Every rental robot must carry its type, serial number and ratings where an inspector can read them, on the flat painted side of its base. Four M3 threads are ready there, 52 mm apart lengthwise and 46 mm apart in height; their cap screws have 5.5 mm heads. From the middle of the four, the side ends 40 mm toward the rear, and an earth lug begins 33 mm below. The marking needs a clear field 40 mm wide and 50 mm high. It carries no load but is wiped, splashed with coolant and scraped by chips for years. Yearly need: 400.

This is a label that must outlast coolant and rags, so it is metal rather than film. Aluminium 6061 sheet, 1 mm thick, is cut by laser, tumbled to take the burr off the edges that a rag passes over, and anodised against corrosion.

The outline is 62 x 56 mm. That leaves 5 mm from each hole's centre to the edges, so 2.25 mm of plate shows beyond each screw head. It ends 31 mm toward the rear and 28 mm down, clear of the side's end and of the earth lug.

Between the left and right heads 52 - 5.5 = 46.5 mm stays free over the full 56 mm of height, enough for the marking. A blank plate would tell an inspector nothing, so the type, the serial number and the ratings (20 kg payload, 1730 mm reach, 200 V three-phase, 6 bar air) stand in six lines in the middle 40 x 50 mm, with capitals about 3 mm high. They are engraved by laser 0.2 mm deep, after tumbling and before anodising, so that rags and chips don't wear them away. The serial number rises from plate to plate; the program shows the first. The holes are 3.4 mm, which takes up small errors of the tapped pattern. The corners are rounded to 3 mm so they don't catch a sleeve.

The part in CadQuery (millimetres):

```python
"""Rating plate."""

import cadquery as cq


def grid(width, height):
    return [(sx * width / 2, sy * height / 2) for sx, sy in ((1, 1), (-1, 1), (-1, -1), (1, -1))]


CLEAR = {3: 3.4, 4: 4.5, 5: 5.5, 6: 6.6, 8: 9, 10: 11, 12: 13.5, 16: 18}
RATING_PLATE, RATING_PLATE_T = (62, 56), 1
RATING_SCREWS = grid(52, 46)
# Engraved by laser after tumbling and before anodising; the serial number rises from plate to plate
MARKING = ["Six-axis robot", "No. 0001", "Payload 20 kg", "Reach 1730 mm", "200 V 3-phase", "Air 6 bar"]
MARKING_SIZE, MARKING_PITCH, MARKING_DEPTH = 4.5, 7, 0.2
MARKING_FACE = cq.Plane((0, 0, RATING_PLATE_T), xDir=(-1, 0, 0), normal=(0, 0, 1))  # reads upright on the base, where the plate's y points down


plate = (
    cq.Workplane("XY")
    .box(*RATING_PLATE, RATING_PLATE_T, centered=(True, True, False))
    .edges("|Z")
    .fillet(3)
    .faces(">Z")
    .workplane(origin=(0, 0, RATING_PLATE_T))
    .pushPoints(RATING_SCREWS)
    .hole(CLEAR[3])
)

for k, line in enumerate(MARKING):
    plate = plate.cut(
        cq.Workplane(MARKING_FACE)
        .center(0, ((len(MARKING) - 1) / 2 - k) * MARKING_PITCH)
        .text(line, MARKING_SIZE, -MARKING_DEPTH, combine=False, font="Arial")
    )

result = plate
```
